- Moving body of a vernier caliper, with both moving jaws; 50,000 a year.
- Datum, shut: x from the beam's head end, y from its middle, z from its back.
- Beam: y ±8, 3 thick, 2.7 at edges and jaws; back edges chamfered 0.4.
- Fixed jaws: outside face x 14.6, y −19.5 to −48.5; inside edge x 8, y 18.5 to 29.5. Step face x 0.
- Two cover strips, x 15.2 to 69.2, outer edges y ±13; M1.6 screws at x 19.2, 42.2, 65.2, y 11 and −10.5, 2.2 deep.
- Leaf spring, 2.7 wide, on the beam's upper edge: needs a rail face at y 9, and hooks round rail ends at x 16.2 and 68.2.
- Through that rail: M2.5 lock screw, x 39.7, z 1; M2 set screws, x 22.2 and 62.2, z 1.2.
- Thumb-grip peg, 2.51 × 2.6: x 60.7, y −13, z 0.8.
- Depth rod behind the beam: 1.2 rivets, x 60 and 66, y 0.
- 10 N at jaw tips, 50 N thumb push. Faces 45 HRC minimum; coolant.

Jaws and guide must both resist wear, so the whole piece is stainless 420 hardened through to 53 HRC. It is blanked, milled, drilled and tapped soft, then quenched between plates, ground and satin chromed.

A 1.5 mm floor and two rails form a channel 3.07 deep, which gives the 3 mm beam 0.07 of play. The lower rail is cut back 0.3 mm between two end pads, so the beam seats at the widest spacing and the jaw stays square.

The outside jaw is thinned from both faces to 2.7 mm, to lie in the fixed jaw's plane. The inside jaw is a part of the floor, which runs on to the step face and is 0.1 mm lower there, so that the two inside jaws pass. Ahead of the outside jaw, the floor's edge stays behind the beam, and work can go in to the beam's edge.

The corners between rails and floor have a radius of 0.15 mm. Sharp, they would be a risk in the quench, even though it is done mildly, in air. The upper rail's ends and the pads' inner ends are rounded 0.5 mm, so that the radius runs on round them. It clears the beam, whose back edges are chamfered 0.4 mm, and the spring, which has 0.185 mm of room at each edge when it lies in the middle of the channel's depth. A radius of 0.2 mm would touch the spring there, and reach the set screws' holes. If the spring sinks to the floor, the radius lifts it, within its 0.37 mm of room.

The part in CadQuery (millimetres):

```python
"""Slider, shut. x and y are the brief's; z = 0 is the slider's own back, 1.5 behind the beam's back."""

from math import radians, tan
import cadquery as cq

BEAM_L, BEAM_W = 230, 16
BEAM_T = 3
JAW_T = 2.7  # jaws and beam edges; the beam's middle is BEAM_T thick
JAW_X, JAW_TIP_Y = 14.6, -48.5
JAW_KNEE, JAW_KNEE_Y, JAW_KNEE_R = 6.2, -45.3, 3
JAW_RELIEF, JAW_RELIEF_Y = 0.6, -19.5
TIP_Y, TIP_ANGLE = -37, 11
TIP_LAND = 0.7  # bevelled on both faces
KNIFE_X, KNIFE_TIP_Y = 8, 29.5
KNIFE_BACK_Y, KNIFE_BACK_R = 22, 22
KNIFE_W = JAW_X - KNIFE_X
KNIFE_RELIEF, KNIFE_Y = 0.4, 18.5
KNIFE_BEVEL_Y, KNIFE_ANGLE = 17.8, 40  # the bevel runs out in the relief
KNIFE_LAND = 0.2
CORNER_R = 0.5  # for the blanking punch
SLIDER_X, SLIDER_L, SLIDER_HALF = JAW_X + JAW_RELIEF, 54, 13
SLIDER_MID, SLIDER_END = SLIDER_X + SLIDER_L / 2, SLIDER_X + SLIDER_L
FLOOR_T, PLAY = 1.5, 0.07  # the beam's chrome takes 0.02 of the play
HEAD_GAP = 0.1  # ahead of the rails the floor is lower, so that the inside jaws pass each other
SLIDER_T = FLOOR_T + BEAM_T + PLAY
ROOT_R = 2.5  # on both sides of the moving jaw
FLOOR_Y = ROOT_R - BEAM_W / 2  # ahead of the jaw, floor and fillet stay behind the beam, so that work goes in to its edge
BACK_STEP_Y = -15.5  # beyond it the moving jaw is as thin as the fixed one
RAIL_Y, RAIL_L = 9, 52  # upper rail, set back for the gib and its hooks
PAD_L, PAD_HIGH, PAD_R = 8, 0.3, 6  # two guide pads on the lower rail
RAIL_R, FOOT_R = 0.5, 0.15  # rails' upright corners, and their feet on the floor, which could crack in the quench if sharp
SCREW_PITCH, UPPER_ROW_Y, LOWER_ROW_Y = 23, 11, -10.5
STRIP_SCREW = dict(d=1.6, pitch=0.35, length=3, head=2.5, high=0.9, slot=0.4)
STRIP_TAP_DEEP, STRIP_DRILL_DEEP = 2.9, 3.5
GIB_SCREW = dict(d=2, pitch=0.4, length=4, key=0.9, socket=1.5)
GIB_SCREW_PITCH, GIB_SCREW_Z = 40, 2.7
LOCK_X = 39.7
LOCK_D = 2.5
LOCK_PITCH = 0.45
LOCK_Z = 2.5
LOCK_TAP_DEEP, LOCK_DRILL_DEEP = 5.4, 6.2
LOCK_MOUTH = 3  # countersink that clears the run-out of the screw's thread
GRIP_X = 60.7
PEG_HOLE, PEG_HOLE_DEEP, PEG_MOUTH = 2.5, 2.9, 2.8  # reamed and countersunk
PEG_DRILL, PEG_DRILL_DEEP = 2.4, 3.4
RIVET_XS, RIVET_HEAD = (60, 66), 2.1
RIVET_D = 1.3  # the holes, which the 1.2 rivets swell to fill
EDGE_Y = BEAM_W / 2
SCREW_XS = [SLIDER_MID + k * SCREW_PITCH for k in (-1, 0, 1)]
STRIP_SCREWS = [(x, y) for y in (UPPER_ROW_Y, LOWER_ROW_Y) for x in SCREW_XS]
GIB_SCREW_XS = (SLIDER_MID - GIB_SCREW_PITCH / 2, SLIDER_MID + GIB_SCREW_PITCH / 2)


def outside_jaw(side):
    """Corners (x, y, radius) of an outside jaw, from its back round the tip to its relief. side: -1 fixed, 1 moving."""
    return [(JAW_X + side * JAW_KNEE, JAW_KNEE_Y, JAW_KNEE_R), (JAW_X, JAW_TIP_Y, 0), (JAW_X, JAW_RELIEF_Y, 0),
            (JAW_X + side * JAW_RELIEF, JAW_RELIEF_Y + JAW_RELIEF, 0)]


def inside_jaw(side):
    """Corners of an inside jaw, from its back round the tip to the shoulder. side: 1 fixed, -1 moving."""
    relief_x = KNIFE_X + side * KNIFE_RELIEF
    return [(KNIFE_X + side * KNIFE_W, KNIFE_BACK_Y, KNIFE_BACK_R), (KNIFE_X, KNIFE_TIP_Y, 0), (KNIFE_X, KNIFE_Y, 0),
            (relief_x, KNIFE_Y - KNIFE_RELIEF, 0), (relief_x, SLIDER_HALF, CORNER_R)]


SLIDER_OUTLINE = [(0, FLOOR_Y, 0), (SLIDER_X, FLOOR_Y, ROOT_R), *outside_jaw(1)[::-1], (2 * JAW_X, -SLIDER_HALF, ROOT_R),
                  (SLIDER_END, -SLIDER_HALF, CORNER_R), (SLIDER_END, SLIDER_HALF, CORNER_R), *inside_jaw(-1)[::-1],
                  (KNIFE_X - KNIFE_W, SLIDER_HALF, CORNER_R), (0, SLIDER_HALF, 0)]


def tip_bevels(side, back_z):
    """Bevels of an outside jaw: edge x, side of the metal, y from and to, z of the land, angle (negative on the back)."""
    middle = back_z + JAW_T / 2
    return [(JAW_X, side, JAW_TIP_Y - 1, TIP_Y, middle + face * TIP_LAND / 2, face * TIP_ANGLE) for face in (1, -1)]


SLIDER_BEVELS = [*tip_bevels(1, FLOOR_T), (KNIFE_X, -1, KNIFE_BEVEL_Y, KNIFE_TIP_Y + 1, FLOOR_T - HEAD_GAP - KNIFE_LAND, -KNIFE_ANGLE)]


def outline(corners):
    points = [(x, y) for x, y, _ in corners]
    sketch = cq.Sketch().polygon([*points, points[0]])
    for x, y, radius in corners:
        if radius:
            sketch = sketch.reset().vertices(cq.selectors.NearestToPointSelector((x, y, 0))).fillet(radius)
    return sketch.reset()


def bevel(x, side, y0, y1, z, angle):
    """The wedge that the wheel takes off a jaw."""
    far_z = z + JAW_X * tan(radians(angle))
    return (
        cq.Workplane("XZ", origin=(0, y1, 0))
        .polyline([(x, z), (x + side * JAW_X, far_z), (x, far_z)])
        .close()
        .extrude(y1 - y0)
    )


def blind_hole(d, deep, finished_d, finished_deep, mouth=0):
    """A drilled hole down from z = 0, tapped or reamed over a part of its depth. mouth: diameter of a 90 degree countersink."""
    if mouth:
        top = [(0, 0), (mouth / 2, 0), (finished_d / 2, (finished_d - mouth) / 2)]
    else:
        top = [(0, 0), (finished_d / 2, 0)]
    return (
        cq.Workplane("XZ")
        .polyline([*top, (finished_d / 2, -finished_deep), (d / 2, -finished_deep), (d / 2, -deep),
                   (0, -deep - d / 2 / tan(radians(70)))])
        .close()
        .revolve(360, (0, 0, 0), (0, 1, 0))
    )


slider = cq.Workplane("XY").placeSketch(outline(SLIDER_OUTLINE)).extrude(SLIDER_T)

# Channel, and room for the beam's head: only the two rails and the outside jaw stay above the floor
upper_rail = cq.Workplane("XY", origin=(SLIDER_MID - RAIL_L / 2, RAIL_Y, FLOOR_T)).box(
    RAIL_L, 2 * (SLIDER_HALF - RAIL_Y), SLIDER_T, centered=False)
lower_rail = cq.Workplane("XY", origin=(SLIDER_X, -EDGE_Y - BEAM_L, FLOOR_T)).box(
    BEAM_L, BEAM_L, SLIDER_T, centered=False)
jaw = cq.Workplane("XY", origin=(0, BACK_STEP_Y - BEAM_L, FLOOR_T)).box(
    BEAM_L, BEAM_L, SLIDER_T, centered=False)
pad_gap = (
    cq.Workplane("XY", origin=(SLIDER_MID, PAD_R - EDGE_Y - PAD_HIGH, FLOOR_T))
    .slot2D(SLIDER_L - 2 * PAD_L + 2 * PAD_R, 2 * PAD_R)
    .extrude(SLIDER_T)
)
channel = (
    cq.Workplane("XY", origin=(0, 0, FLOOR_T))
    .rect(BEAM_L, BEAM_L)
    .extrude(SLIDER_T)
    .cut(upper_rail)
    .cut(lower_rail)
    .cut(jaw)
    .union(pad_gap)
)
slider = slider.cut(channel)
slider = slider.cut(
    cq.Workplane("XY", origin=(SLIDER_X - BEAM_L, -SLIDER_HALF, FLOOR_T - HEAD_GAP))
    .box(BEAM_L, BEAM_L, HEAD_GAP, centered=False)
)

# The ends of upper rail and pads are rounded, so that the radius at the rails' feet runs on round them
rail_corners = cq.selectors.BoxSelector(
    (SLIDER_X + 0.5, -EDGE_Y - PAD_HIGH / 2, FLOOR_T + 1), (SLIDER_END - 0.5, RAIL_Y + 0.5, SLIDER_T - 1))
rail_feet = cq.selectors.BoxSelector(
    (SLIDER_MID - 1, -SLIDER_HALF, FLOOR_T - 0.5), (SLIDER_MID + 1, SLIDER_HALF, FLOOR_T + 0.5))
slider = slider.edges(rail_corners).fillet(RAIL_R)
slider = slider.edges(rail_feet).fillet(FOOT_R)

# The outside jaw is thinned from both sides, to lie in the plane of the fixed one
slider = slider.cut(
    cq.Workplane("XY", origin=(0, -SLIDER_HALF - BEAM_L, FLOOR_T + JAW_T))
    .box(BEAM_L, BEAM_L, SLIDER_T, centered=False)
).cut(
    cq.Workplane("XY", origin=(0, BACK_STEP_Y - BEAM_L, 0))
    .box(BEAM_L, BEAM_L, FLOOR_T, centered=False)
)
for sizes in SLIDER_BEVELS:
    slider = slider.cut(bevel(*sizes))

thread = STRIP_SCREW["d"]
strip_hole = blind_hole(thread - STRIP_SCREW["pitch"], STRIP_DRILL_DEEP, thread, STRIP_TAP_DEEP)
for x, y in STRIP_SCREWS:
    slider = slider.cut(strip_hole.translate((x, y, SLIDER_T)))

slider = slider.cut(
    blind_hole(LOCK_D - LOCK_PITCH, LOCK_DRILL_DEEP, LOCK_D, LOCK_TAP_DEEP, LOCK_MOUTH)
    .rotate((0, 0, 0), (1, 0, 0), -90)
    .translate((LOCK_X, SLIDER_HALF, LOCK_Z))
)
slider = (
    slider.copyWorkplane(cq.Workplane("ZX", origin=(0, SLIDER_HALF, 0)))
    .pushPoints([(GIB_SCREW_Z, x) for x in GIB_SCREW_XS])
    .hole(GIB_SCREW["d"], SLIDER_HALF - EDGE_Y)
)
slider = slider.cut(
    blind_hole(PEG_DRILL, PEG_DRILL_DEEP, PEG_HOLE, PEG_HOLE_DEEP, PEG_MOUTH)
    .rotate((0, 0, 0), (1, 0, 0), 90)
    .translate((GRIP_X, -SLIDER_HALF, SLIDER_T / 2))
)
slider = (
    slider.copyWorkplane(cq.Workplane("YX"))
    .pushPoints([(0, x) for x in RIVET_XS])
    .cskHole(RIVET_D, RIVET_HEAD, 90, FLOOR_T)
)

result = slider
```
